- Job: the stop that two lift-off cabinet doors close against, and the edge that their locks grip.
- Datum: outer face of the shut doors, and the floor.
- Above it: a frame rail, underside at 558.5 mm, reaching from 2.5 to 62.5 mm behind the door face, 1,148 mm long between the corner posts.
- Doors: rear edges 17.5 mm behind the face, tops at 539.6 mm.
- Locks: one per door, 287 mm either side of the middle. Each cam turns up to 515.6 mm, with its front face 20 mm behind the door face.
- Load: a 150 N tug on a locked door, through one cam.
- 120 a year, indoors.

One angle of 2 mm DC01, laser cut and bent, serves both doors. Its 25 mm flange lies under the rail for welding, and its leg hangs 52.5 mm down to 506 mm. The doors therefore overlap it by about 34 mm and the cams by almost 10.

The front face stands 18 mm back, half a millimetre behind the doors' edges, so they can shut without being forced. Two millimetres of sheet then brings its back to 20 mm, where the cams turn.

A 150 N tug acts about 47 mm below the flange. Spread over some 110 mm of length, that is 7,100 N mm / 73 mm³ = 97 MPa, which soft sheet stands. The angle is 1,108 mm long and stops 20 mm short of each post, leaving the corners open for welding the frame.

CAD program (build123d, mm):

```python
"""Door strike."""

import math
from functools import cache
from build123d import *

def pm(half, middle=0):
    """The two places at half to each side of middle."""
    return middle - half, middle + half


THIN, THICK = 1.5, 2  # the two sheet gauges; each bends at an inner radius of one thickness
HALF = 614
FRAME_Z1 = 600
POST_W = 40
INNER = HALF - POST_W
STRIKE_Z = 506


def trace(line, t, inset):
    """Draws a sheet's line with its bends, inset to the left, and gives its two ends. A third number is a bend's outer radius."""
    points = [Vector(p[:2]) for p in line]
    ways = [(b - a).normalized() for a, b in zip(points, points[1:])]
    lefts = [Vector(-w.Y, w.X) * inset for w in ways]
    start = last = points[0] + lefts[0]
    for k in range(1, len(points) - 1):
        turn = math.atan2(ways[k - 1].cross(ways[k]).Z, ways[k - 1].dot(ways[k]))
        radius = (line[k][2] if len(line[k]) > 2 else 2 * t) - t * (turn < 0)
        reach = radius * math.tan(abs(turn) / 2)
        a, b = points[k] - ways[k - 1] * reach + lefts[k - 1], points[k] + ways[k] * reach + lefts[k]
        if inset < radius or turn < 0:
            Line(last, a)
            TangentArc(a, b, tangent=ways[k - 1])
        else:  # further in than the bend's centre the line has a corner
            b = points[k] + (lefts[k - 1] + lefts[k]) / (1 + math.cos(turn))
            Line(last, b)
        last = b
    Line(last, points[-1] + lefts[-1])
    return start, points[-1] + lefts[-1]


def bent(plane, line, t, span, insets=None, mode=Mode.ADD):
    """Sheet of thickness t to the left of a line on a plane, over a span along the plane's normal."""
    with BuildSketch(plane.offset(min(span))) as section:
        with BuildLine():
            near, far = (trace(line, t, inset) for inset in insets or (0, t))
            Line(near[0], far[0])
            Line(near[1], far[1])
        make_face()
    extrude(section.sketch, abs(span[1] - span[0]), dir=plane.z_dir, mode=mode)


@cache
def make_door_strike():
    """The doors close on its front; the cams of their locks turn up behind it.
    y = 0 is that front, 18 behind the doors' outer face; z = 0 is its lower edge, 506 above the floor."""
    height = FRAME_Z1 - THIN - POST_W - STRIKE_Z
    with BuildPart() as strike:
        bent(Plane.YZ, [(25, height), (0, height), (0, 0)], THICK, pm(INNER - 20))
    return strike.part


result = make_door_strike()
```
